This is the control panel set into a robot mower's shell, under a hinged lid, open to rain. Datum: the height knob's axis, x toward the tail, heights above the chassis cover.

The shell's opening is 159 mm wide, from x = -93 to 260. The panel goes in from below, up to the foot of the opening's collar, which climbs from height 11 at x = -108 through 31, 45 and 56 at x = -23, 36 and 115 to 62 at x = 277. Six 3.5 mm screws fix the panel to the shell at y = ±90: x = -63, 77, 237; heights 11, 46, 57. The 50 mm knob, its top at 32, belongs to the chassis; shell and panel float 10 mm back and 5 forward round it, and lift 6 toward its underside at 14. Below the knob stand its 14.5 mm bearing, a stop lug that reaches x = 11.4 and, at y = 17.5, a 12.4 mm detent boss. The lid's hinge axis is at x = -75, height 17. Its two hinge blocks, at y = ±64.5, take 3.5 mm screws at x = -66 and -38. Shut, the lid ends at x = 183, ahead of the stop button, and an 8 x 3 mm magnet at x = 178, its top at 58, holds it. A 164 x 80 mm board with display and fourteen keys hangs underneath, top face at 35, screws at x = 86, 138, 190, y = ±34. A 40 x 80 mm stop button at x = 213 has two stems at y = ±24, travels 3 mm, and must not jam when pressed at an edge; it takes 200 N. The panel also holds a 1.5 mm keypad panel, glued on round the keys; two 10 x 3 mm magnets at x = -38, y = ±36, for the sensors that feel the shell move; two M3 rain pins at x = 243, y = ±7; and a cover under the board, on six 3.5 mm screws at x = 72, 152, 236, y = ±55. 8,000 yearly.

One ASA moulding can carry all these controls and stands the sun, so the panel is injection moulded with 2.5 mm walls.

Its floor steps up toward the tail. It lies at 7 round the knob, at 43 over the keys, at 51 under the stop button and at 59 behind it. The floor's hole is 36 x 34.5 mm, so the float does not reach the knob's bearing. Ticks beside it show the cutting height.

Each stop stem runs in a guide 25 mm long. With friction of 0.35 it jams only for a press more than 25 / (2 × 0.35) = 36 mm off, and the button's edge is 20 mm away. The guides widen sideways, so that a press on one end rocks the button. At full travel its skirt lands on the deck.

The board hangs on six cored bosses inside a wall that a cover can close from below. The floor is 1.5 mm thicker under the hinge, where the lid pries.

The model, in build123d:

```python
"""Console. The origin lies under the middle of the mower's drive axle: the knob's axis is at x = -152, the top of the chassis cover at z = 181."""

import functools
import math
from build123d import *

THIN = 2.5
RIB = 1.6
DRAFT, FINE_DRAFT = 1, 0.5
PILOT = {2.9: 2.3, 3.5: 2.8, 4.2: 3.3}  # cored holes for thread-forming screws
CLEAR = {2.9: 3.2, 3: 3.4, 3.5: 3.9, 4: 4.5, 4.2: 4.6}
BOSS = {2.9: 6.5, 3.5: 7.5, 4.2: 9}
WELL_X, WELL_HALF, WELL_R = (-243, 106), 78, 11
WELL_RIM = [(-260, 192), (-175, 212), (-116, 226), (-37, 237), (125, 243)]  # where the shell's collar meets the console
FLOOR_Z, KEYPAD_Z, STRIP_Z, REAR_DECK_Z = 188, 224, 232, 240
CONSOLE_SIDE = [(-172, FLOOR_Z), (-162, 209), (-114, KEYPAD_Z), (-100, KEYPAD_Z), (20, STRIP_Z), (48, STRIP_Z), (54, REAR_DECK_Z)]
KNOB_BAY = (-116, 46)  # its rear wall and half width
KNOB_HOLE, KNOB_HOLE_AT = (36, 34.5, 8), (-0.5, 7.25)  # room for the shell's float round the knob's bearing and detent
CONSOLE_EARS, CONSOLE_EAR_Y = [(-215, 192), (-75, 227), (85, 238)], 90
KEYPAD_PLAN = [(-106, 56, 12), (-76, 61, 30), (20, 50, 12)]
KEYPAD_MARGIN, KEYPAD_SLOPE = 1.5, 20  # the recess that it lies in
LCD_X = -66
LCD_BODY = (39, 53)
KEY_X = -40
KEY_PITCH = (13, 16)
KEY_SIZE = (9, 11)
KEYS = [(KEY_X + row * KEY_PITCH[0], column * KEY_PITCH[1]) for row in range(4) for column in (-1, 0, 1)] + [(KEY_X + 4 * KEY_PITCH[0], -KEY_PITCH[1])]
POWER_KEY, LAMP = (KEY_X + 4 * KEY_PITCH[0], KEY_PITCH[1]), (KEY_X, 32)
DISPLAY_BOARD_Z = 216
DISPLAY_SCREWS = [(-66, 34), (-14, 34), (38, 34)]
DISPLAY_BOX_X = (-97, 101)
DISPLAY_BOX_HALF = 47
DISPLAY_BOX_R = 8
DISPLAY_BOX_Z = 213
DISPLAY_COVER_SCREWS = [(-80, 55), (0, 55), (84, 55)]
STOP_X = 61
STOP_SIZE = (40, 80)
STOP_STEM_Y = 24
STOP_STEM_D = 7.5
STOP_GUIDE_Z = (226, 251)
STOP_ROCK = 1.3
CATCH_X, CATCH_TOP, CATCH_MAGNET = 26, 239, 8
RAIN_X, RAIN_Y = 91, 7
HINGE_X = -227
HINGE_Z = 198
HINGE_BLOCK_Y = 64.5
LID_OPEN = 64
HINGE_PAD, HINGE_SCREW_X = 1.5, (9, 37)  # the floor is thicker under the blocks
LID_ROWS = [(-10, 11, 74), (57, 33, 74), (124, 50, 73), (191, 61, 72), (258, 67, 68)]  # shut, from the hinge: x, crown, half width
LID_COILS = 10
LID_COIL_PITCH = 1.3
LID_SPRING_Y, LID_LEG_RISE, FLOOR_LEG_DROP = 36, 34.7, 14
KNOB_TURN, KNOB_CLICKS, SCALE_R = 300, 7, 28  # a click and a tick for each 5 of cutting height
HALL_X = (-190, 70)
HALL_Y = 36
MAGNET_SCREW_Y = 44
CUT_X = -152


def both(points):
    """The points and their twins across the centre line."""
    return [(p[0], side * p[1], *p[2:]) for p in points for side in (1, -1)]


def slope(degrees):
    return math.tan(math.radians(degrees))


def height(line, x):
    """The height of a polyline at x."""
    (x0, z0), (x1, z1) = next((a, b) for a, b in zip(line, line[1:]) if x <= b[0])
    return z0 + (z1 - z0) * (x - x0) / (x1 - x0)


def shape(corners, grow=0):
    """A sketch through corners (x, y) or (x, y, radius), offset by grow."""
    if sum(a[0] * b[1] - b[0] * a[1] for a, b in zip(corners, [*corners[1:], corners[0]])) < 0:
        corners = corners[::-1]
    with BuildSketch(mode=Mode.PRIVATE) as sketch:
        Polygon(*[c[:2] for c in corners], align=None)
        for c in corners:
            if len(c) > 2:
                fillet(sketch.vertices().sort_by_distance((c[0], c[1], 0))[0], c[2])
        if grow:
            offset(amount=grow, kind=Kind.INTERSECTION)
    return sketch.face()


def plan(half, grow=0):
    """A sketch that is symmetric about the x axis."""
    return shape([*half, *[(c[0], -c[1], *c[2:]) for c in half[::-1]]], grow)


def oblong(length, width, radius=0, at=(0, 0)):
    corner = (radius,) if radius else ()
    return shape([(at[0] + a * length / 2, at[1] + b * width / 2, *corner) for a, b in ((-1, -1), (1, -1), (1, 1), (-1, 1))])


def span(xs, half, radius=0, grow=0):
    return oblong(xs[1] - xs[0] + 2 * grow, 2 * (half + grow), radius and radius + grow, (sum(xs) / 2, 0))


def drawn(face, z0, z1, draft=DRAFT):
    """The sketch extruded from z0 to z1, narrowing toward z1 by the draft."""
    way = Vector(0, 0, abs(z1 - z0))
    solid = Solid.extrude_taper(face, way, draft) if draft else Solid.extrude(face, way)
    return Pos(0, 0, z0) * (solid if z1 > z0 else solid.mirror(Plane.XY))


def pad(faces, z0, z1, draft=DRAFT, mode=Mode.ADD):
    add([drawn(f, z0, z1, draft) for f in (faces if isinstance(faces, list) else [faces])], mode=mode)


def pocket(faces, z0, z1, draft=DRAFT):
    pad(faces, z0, z1, draft, Mode.SUBTRACT)


def cone(at, d, z0, z1, draft=FINE_DRAFT):
    """A round boss or core pin of diameter d at z0, narrowing toward z1."""
    base, length = Plane((at[0], at[1], z0), z_dir=(0, 0, z1 - z0)), abs(z1 - z0)
    return Solid.make_cone(d / 2, d / 2 - length * slope(draft), length, base) if draft else Solid.make_cylinder(d / 2, length, base)


def bosses(places, d, z0, z1, draft=FINE_DRAFT):
    add([cone(p, d, z0, z1, draft) for p in places])


def holes(places, d, z0, z1, draft=0):
    add([cone(p, d, z0, z1, draft) for p in places], mode=Mode.SUBTRACT)


def pilots(places, screw, z0, z1):
    """Cored holes for thread-forming screws, with a lead-in at z0."""
    holes(places, PILOT[screw] + 0.1, z0, z1, FINE_DRAFT)
    holes(places, PILOT[screw] + 1, z0, z0 + math.copysign(0.6, z1 - z0), 45)


def ribs(lines, z0, z1, thick=RIB + 0.4):
    """Straight ribs, each between two points, with their root at z0."""
    faces = [Pos((a[0] + b[0]) / 2, (a[1] + b[1]) / 2) * Rot(0, 0, math.degrees(math.atan2(b[1] - a[1], b[0] - a[0]))) * oblong(math.dist(a, b), thick) for a, b in lines]
    pad(faces, z0, z1, FINE_DRAFT)


def across(profile, half=300, grow=0):
    """A side profile of (x, z), extruded across the robot."""
    return Solid.extrude(Plane.XZ.offset(half) * shape(profile, grow), (0, 2 * half, 0))


def under(line, drop=0):
    return across([(line[0][0], -60), *[(x, z - drop) for x, z in line], (line[-1][0], -60)])


def over(line, grow=0):
    return across([(line[0][0], 400), *line, (line[-1][0], 400)], grow=grow)


def slot(length, width):
    with BuildSketch(mode=Mode.PRIVATE) as sketch:
        SlotOverall(length, width)
    return sketch.face()


def well(grow, z0, z1, draft=DRAFT):
    return drawn(span(WELL_X, WELL_HALF, WELL_R, grow), z0, z1, draft)


LID_RAMP = [(HINGE_X + (LID_ROWS[0][0] - dz * math.sin(math.radians(LID_OPEN))) / math.cos(math.radians(LID_OPEN)), HINGE_Z + dz) for dz in (0, FLOOR_Z - HINGE_Z)]
CONSOLE_LINE = [(-300, HINGE_Z), *LID_RAMP, *CONSOLE_SIDE, (160, REAR_DECK_Z)]
STOP_STEMS = both([(STOP_X, STOP_STEM_Y)])
HINGE_SCREWS = both([(HINGE_X + x, HINGE_BLOCK_Y) for x in HINGE_SCREW_X])
MAGNET_SCREWS = both([(HALL_X[0], MAGNET_SCREW_Y)])
DECK_UNDER = KEYPAD_Z - THIN


def console_hollow(grow=0):
    """The room in the control well: its stepped floor, the knob's bay, the keypad's recess and the stop button's pocket."""
    bay = drawn(span((-200, KNOB_BAY[0]), KNOB_BAY[1], 12, grow), 230, FLOOR_Z - grow, 2)
    seat = drawn(oblong(STOP_SIZE[0] + 3 + 2 * grow, STOP_SIZE[1] + 3 + 2 * grow, 8 + grow, (STOP_X, 0)), 250, STRIP_Z - grow)
    recess = drawn(plan(KEYPAD_PLAN, KEYPAD_MARGIN + 10 * slope(KEYPAD_SLOPE) + 1.06 * grow), KEYPAD_Z + 10, KEYPAD_Z - grow, KEYPAD_SLOPE)
    return (well(0.4 + grow, 260, 170) & over(CONSOLE_LINE, grow)) + bay + recess + seat


def stop_guides(wall=0):
    """The holes of the stop button's stems: close fore and aft, and widening sideways toward the top."""
    foot, top = STOP_GUIDE_Z
    ends = [(foot, STOP_STEM_D - 0.37 + 2 * wall, 0.1), (top, STOP_STEM_D + 0.12 + 2 * wall, STOP_ROCK)]
    guide = Solid.make_loft([Pos(0, 0, z) * Rot(0, 0, 90) * slot(d + 2 * rock, d).outer_wire() for z, d, rock in ends], ruled=True)
    return [Pos(p) * guide for p in STOP_STEMS]


def height_scale():
    """Ticks round the knob, which grow with the cutting height."""
    turns = [-90 + KNOB_TURN * (0.5 - k / (KNOB_CLICKS - 1)) for k in range(KNOB_CLICKS)]
    return [Pos(CUT_X, 0) * Rot(0, 0, turn) * oblong(3 + k, 1.2, at=(SCALE_R + (3 + k) / 2, 0)) for k, turn in enumerate(turns)]


@functools.cache
def make_console():
    ears = [(x, side * CONSOLE_EAR_Y, z) for x, z in CONSOLE_EARS for side in (1, -1)]
    with BuildPart() as console:
        add(console_hollow(THIN) & under(WELL_RIM, 0.3))
        for x, y, z in ears:
            pad(oblong(13, 22, 5, (x, y - math.copysign(4, y))), z - THIN, z, 0)
        box = drawn(span(DISPLAY_BOX_X, DISPLAY_BOX_HALF, DISPLAY_BOX_R, 0.3), REAR_DECK_Z - 1, DISPLAY_BOX_Z, FINE_DRAFT)
        add(box - drawn(span(DISPLAY_BOX_X, DISPLAY_BOX_HALF, DISPLAY_BOX_R, -2), DISPLAY_BOX_Z, REAR_DECK_Z, FINE_DRAFT) - over(CONSOLE_LINE, 1))  # wall round the display board
        for screw, places, tip in ((2.9, DISPLAY_SCREWS, DISPLAY_BOARD_Z), (3.5, DISPLAY_COVER_SCREWS, DISPLAY_BOX_Z - 1)):
            for place in both(places):
                bosses([place], BOSS[screw] + 0.4, height(CONSOLE_LINE, place[0]) - 1, tip)
        add(console_hollow(), mode=Mode.SUBTRACT)
        for tip, d in zip(STOP_GUIDE_Z, (12, 13.4)):
            bosses(STOP_STEMS, d, STRIP_Z - 1, tip)
        bosses([(STOP_X, 0)], 9, STRIP_Z, STRIP_Z + 6)  # this collar keeps rain out of the hole over the switch
        pad(oblong(13, 13, 2, (CATCH_X + 1, 0)), KEYPAD_Z - 0.5, CATCH_TOP)  # the lid's catch
        pad([oblong(7, 4, 1, (CATCH_X + 3, y)) for y in (-7.5, 7.5)], STRIP_Z - 1, CATCH_TOP - 3)
        pocket(oblong(8.5, 8.5, 1, (CATCH_X + 1, 0)), KEYPAD_Z - 3, CATCH_TOP - 5)
        holes([(CATCH_X, 0)], CATCH_MAGNET + 0.1, CATCH_TOP, CATCH_TOP - 3)
        pad([oblong(14, 20, 6.5, p) for p in both([(HALL_X[0], HALL_Y + 3)])], FLOOR_Z - 1, FLOOR_Z + 2, 5)
        bosses(MAGNET_SCREWS, BOSS[3.5], FLOOR_Z - 1, FLOOR_Z - 5)
        holes(both([(HALL_X[0], HALL_Y)]), 10.1, FLOOR_Z + 2, FLOOR_Z - 1)  # magnets of the shell sensors, each under a screw's washer
        holes(MAGNET_SCREWS, PILOT[3.5], FLOOR_Z + 2, FLOOR_Z - 5)
        pad([oblong(50, 27, 2, p) for p in both([(HINGE_X + 19, WELL_HALF - 12.5)])], FLOOR_Z - 1, FLOOR_Z + HINGE_PAD, 0)  # ties each hinge block to the lid's stop and the side wall
        legs = [side * LID_SPRING_Y - LID_COIL_PITCH * LID_SPRING_TURN / 360 for side in (1, -1)]
        ribs([((HINGE_X + 12, y + k), (HINGE_X + 21, y + k)) for y in legs for k in (-1.8, 1.8)], FLOOR_Z - 1, FLOOR_Z + 3, RIB)  # hold the legs of the lid's springs
        pocket(oblong(*KNOB_HOLE, (CUT_X + KNOB_HOLE_AT[0], KNOB_HOLE_AT[1])), FLOOR_Z + 1, FLOOR_Z - 4, 0)
        pocket(height_scale(), FLOOR_Z, FLOOR_Z - 0.4, 0)
        holes(HINGE_SCREWS, CLEAR[3.5], FLOOR_Z + HINGE_PAD, FLOOR_Z - 4)
        pocket(oblong(LCD_BODY[0] + 0.6, LCD_BODY[1] + 0.6, 1, (LCD_X, 0)), KEYPAD_Z + 1, DECK_UNDER - 1, 0)
        pocket([oblong(KEY_SIZE[0] + 1, KEY_SIZE[1] + 1, 2, key) for key in [*KEYS, POWER_KEY]], KEYPAD_Z + 1, DECK_UNDER - 1, 0)
        holes([LAMP], 6, KEYPAD_Z + 1, DECK_UNDER - 1)
        add(stop_guides(), mode=Mode.SUBTRACT)
        holes([(STOP_X, 0)], 5, STRIP_Z + 6, STRIP_Z - 4, FINE_DRAFT)
        holes(both([(RAIN_X, RAIN_Y)]), CLEAR[3], REAR_DECK_Z + 1, REAR_DECK_Z - 4)
        for x, y, z in ears:
            holes([(x, y)], CLEAR[3.5], z + 1, z - 4)
        for screw, places, tip in ((2.9, DISPLAY_SCREWS, DISPLAY_BOARD_Z), (3.5, DISPLAY_COVER_SCREWS, DISPLAY_BOX_Z - 1)):
            for place in both(places):
                pilots([place], screw, tip, (KEYPAD_Z if place[0] < KEYPAD_PLAN[-1][0] else height(CONSOLE_LINE, place[0])) - 1)
    return console.part


LID_SPRING_TURN = 360 * LID_COILS + 180 - FLOOR_LEG_DROP - LID_LEG_RISE - LID_OPEN

result = make_console()
```
